Middle section of a micro servo case, 12 x 23 mm outside, between seams at z = 8.2 and 19. x = y = 0 is its centre.

It holds, from below:
- motor, 11.95 diameter, y = -5, front at z = 18.2; nose 2.99 x 0.4, face screws M1.4 at x = ±4; pinion 1.9 across, to z = 19.7
- potentiometer, 7.5 square with 2.5 corner radii, y = 6, face at z = 15.9, wires below

From above:
- bearing 6 x 2.5, y = 6, base at z = 16.4, up to 133 N sideways in use and about 260 N with the output driven against its stop
- bush, 2.515 diameter, y = 0, z = 18.25 to 19, with a 3.2 flange above
- end of a 0.99 pin, y = -5.5, z = 19.9; its gear, radius 4.3, rests at z = 20.45, with a recess 5.5 across from z = 20 up to there

A wheel of radius 4.35 turns at y = 0, z = 19.2 to 19.7; another passes at z = 21.1. The output's tab (radius 4.1, 1.2 thick, from z = 19.2) must stop at ±95 degrees from +y under 1.07 N m.

Both covers have slot-shaped rooms, radius 5.3, centres y = ±5.65. The lead leaves the lower cover at +y through a rubber grommet, 6.5 wide inside the room, whose neck stands 0.4 above the seam until this part presses it down. Case screws M1.4: (±4.85, ±10.35). 2,000 a year.

The seats must stay true to each other in walls of about half a millimetre, so I mill 6061-T6 and ream the motor and bush seats in one holding.

The motor bore is 12 mm in a 12 mm case. Windows 3.5 mm wide remove the side wall where it would be under 0.26 mm. The nose is centred in a 3 mm seat in the 0.8 mm deck.

A post of 2.5 mm radius bridges the motor pinion and steadies the pin in a 1 mm hole. It is cut flat at y = -4.5, 0.15 mm clear of the wheel, which also opens the pinion room to the mesh.

Two pilots of 5.29 mm radius centre the top cover with 0.01 mm a side. A 0.6 mm lip enters the lower cover.

The stops rise to z = 20.9, 0.2 mm under the passing wheel. The tab bears on 0.9 x 1.7 mm, so 1.07 N m / 3.65 mm = 293 N gives about 190 MPa, below the alloy's yield of roughly 275.

CAD program (OpenSCAD, mm):

```openscad
// Middle case.

$fn = 96;
eps = 0.001;

CASE_W = 12;
CASE_L = 23;
CORNER_R = 0.6;
SEAM_Z = 8.2;  // bottom cover to middle case
DECK_Z = 19;  // gear deck, and seam of the top cover
ROOM_R = 5.3;  // radius and end centres of the oval room in both covers
ROOM_Y = 5.65;
BAY_R = 4.6;  // sensor bay of the middle case
BAY_Z = 15.1;
PILOT_PLAY = 0.01;  // a side, in the oval room of the top and of the bottom cover
LIP_PLAY = 0.05;
LIP_H = 0.6;  // pilot of the bottom cover and its gap for the grommet
LIP_GAP = 7;
PILOT_R = 4.45;  // inner radius about the output, half angle and top of the top cover's two pilots
PILOT_ANGLE = 50;
PILOT_TOP = 20.9;
LEAD_IN = 0.2;
WINDOW_W = 3.5;
SCREW_CLEAR = 1.5;
SCREW_INSET = 1.15;
MOTOR_SCREW_X = 4;
SCREW_X = CASE_W / 2 - SCREW_INSET;
SCREW_Y = CASE_L / 2 - SCREW_INSET;
STAGE_CENTRES = [5, 5.5, 5.5, 6];
OUTPUT_Y = CASE_L / 2 - 5.5;
CENTRE_Y = OUTPUT_Y - STAGE_CENTRES[3];  // shaft of the third gear, on which the first gear turns
POST_Y = CENTRE_Y - STAGE_CENTRES[2];  // pin of the second gear
MOTOR_Y = CENTRE_Y - STAGE_CENTRES[0];
PRESS = 0.01;
WHEEL_GAP = 0.2;
HUB_H = 0.05;
BORE_CHAMFER = 0.1;
DECK_BUSH_OUTSIDE = 2.5;
SECOND_W = 0.9;
THIRD_Z = 21.1;
WEB_T = 0.4;
SECOND_Z = THIRD_Z - WHEEL_GAP - SECOND_W;
SECOND_BORE = 1;
POST_R = 2.5;  // post and stops stand clear of the first wheel
POST_TOP = SECOND_Z + SECOND_W - WEB_T - HUB_H;
WHEEL_ROOM_R = 4.5;
PINION_ROOM_D = 2.5;
PINION_ROOM_Z = 19.85;
BUSH_ROOM_D = 3;  // beside the motor's bore, under the deck bush
STOP_ANGLE = 95;
TAB_T = 1.2;
STOP_R = 3.2;
STOP_BACK = 0.7;
LOWER_OUTSIDE = 6;  // MR62
LOWER_Z = DECK_Z - 2.6;
SEAT_LEAD_IN = 0.15;
LOWER_SEAT_D = LOWER_OUTSIDE - PRESS;
LOWER_RELIEF_D = 5.4;
MOTOR_BORE = 12;
MOTOR_Z = 18.2;
NOSE_D = 3;
NOSE_SEAT_H = 0.5;
POT_W = 7.5;
POT_R = 2.5;
POT_Z = 15.9;
POT_PLAY = 0.3;  // across its seat: the output's tail centres it, and it is bonded as it stands


// Extrudes an outline from height z0 to z1.
module between(z0, z1) {
    translate([0, 0, z0]) linear_extrude(z1 - z0) children();
}

// Cutter for the chamfer c at the upper rim of a bore of radius r, with the rim at z = 0.
module rim_chamfer(r, c) {
    translate([0, 0, -c - eps])
        cylinder(h = c + 2 * eps, r1 = r - eps, r2 = r + c + eps);
}

module rounded_rectangle(w, l, r) {
    offset(r = r) square([w - 2 * r, l - 2 * r], center = true);
}

module oval(r, start = -ROOM_Y, end = ROOM_Y) {
    hull()
        for (y = [start, end])
            translate([0, y]) circle(r);
}

// Two pilots under the middle case that enter the bottom cover; the sensor bay cuts their inner side.
module lip_outline() {
    difference() {
        oval(ROOM_R - LIP_PLAY);
        translate([-CASE_W / 2, -CASE_L]) square([CASE_W, CASE_L]);
        square([LIP_GAP, CASE_L], center = true);
    }
}

module stop_outline() {
    difference() {
        intersection() {
            translate([0, OUTPUT_Y]) rotate(90 - STOP_ANGLE)
                translate([0, -TAB_T / 2 - CASE_W]) square(CASE_W);
            translate([0, STOP_BACK]) square([ROOM_R - LEAD_IN, CASE_W]);
        }
        translate([0, OUTPUT_Y]) circle(STOP_R);
        translate([0, CENTRE_Y]) circle(WHEEL_ROOM_R + SEAT_LEAD_IN);
    }
}

module pilot_outline() {
    spread = CASE_W * tan(PILOT_ANGLE);
    difference() {
        translate([0, ROOM_Y]) intersection() {
            circle(ROOM_R - PILOT_PLAY);
            polygon([[0, 0], [spread, CASE_W], [-spread, CASE_W]]);
        }
        translate([0, OUTPUT_Y]) circle(PILOT_R);
    }
}

// What stands on the deck beside the post: a pilot at each end and the two stops of the output.
module deck_islands() {
    stop_outline();
    mirror([1, 0]) stop_outline();
    pilot_outline();
    mirror([0, 1]) pilot_outline();
}

module post_outline() {
    difference() {
        translate([0, POST_Y]) circle(POST_R);
        translate([-CASE_W / 2, CENTRE_Y - WHEEL_ROOM_R]) square(CASE_W);
    }
}

module pot_outline(play = 0) {
    rounded_rectangle(POT_W + play, POT_W + play, POT_R + play / 2);
}


difference() {
    union() {
        between(SEAM_Z, DECK_Z) rounded_rectangle(CASE_W, CASE_L, CORNER_R);
        between(SEAM_Z - LIP_H, SEAM_Z + eps) lip_outline();
        between(DECK_Z - eps, PILOT_TOP) deck_islands();
        between(DECK_Z - eps, POST_TOP) post_outline();
    }

    // motor bore with its windows and the room under the deck bush
    between(SEAM_Z - eps, MOTOR_Z) {
        translate([0, MOTOR_Y]) {
            square([CASE_W + 2 * eps, WINDOW_W], center = true);
            circle(d = MOTOR_BORE);
        }
        translate([0, CENTRE_Y]) circle(d = BUSH_ROOM_D);
    }

    // seat of the nose and room for the pinion
    translate([0, MOTOR_Y]) {
        between(MOTOR_Z - eps, MOTOR_Z + NOSE_SEAT_H) circle(d = NOSE_D);
        between(MOTOR_Z - eps, PINION_ROOM_Z) circle(d = PINION_ROOM_D);
    }
    // the pinion's room is chamfered where it opens the deck in front of the post
    intersection() {
        translate([0, MOTOR_Y, DECK_Z]) rim_chamfer(PINION_ROOM_D / 2, BORE_CHAMFER);
        translate([-CASE_W / 2, CENTRE_Y - WHEEL_ROOM_R, DECK_Z - 1]) cube([CASE_W, CASE_W, 2]);
    }

    // sensor bay and the potentiometer's seat
    between(SEAM_Z - LIP_H - eps, BAY_Z) oval(BAY_R, MOTOR_Y);
    translate([0, OUTPUT_Y]) between(BAY_Z - eps, POT_Z) pot_outline(POT_PLAY);

    // seats of the bush, the post pin and the lower bearing
    translate([0, CENTRE_Y]) {
        between(MOTOR_Z - eps, DECK_Z + eps) circle(d = DECK_BUSH_OUTSIDE);
        translate([0, 0, DECK_Z]) rim_chamfer(DECK_BUSH_OUTSIDE / 2, BORE_CHAMFER);
    }
    translate([0, POST_Y]) {
        between(PINION_ROOM_Z - eps, POST_TOP + eps) circle(d = SECOND_BORE);
        translate([0, 0, POST_TOP]) rim_chamfer(SECOND_BORE / 2, BORE_CHAMFER);
    }
    translate([0, OUTPUT_Y]) {
        between(LOWER_Z, DECK_Z + eps) circle(d = LOWER_SEAT_D);
        between(POT_Z - eps, DECK_Z + eps) circle(d = LOWER_RELIEF_D);
        translate([0, 0, DECK_Z]) rim_chamfer(LOWER_SEAT_D / 2, SEAT_LEAD_IN);
    }

    // screw holes
    between(SEAM_Z - eps, DECK_Z + eps)
        for (sx = [-1, 1], sy = [-1, 1])
            translate([sx * SCREW_X, sy * SCREW_Y]) circle(d = SCREW_CLEAR);
    between(MOTOR_Z - eps, DECK_Z + eps)
        for (sx = [-1, 1])
            translate([sx * MOTOR_SCREW_X, MOTOR_Y]) circle(d = SCREW_CLEAR);
}
```
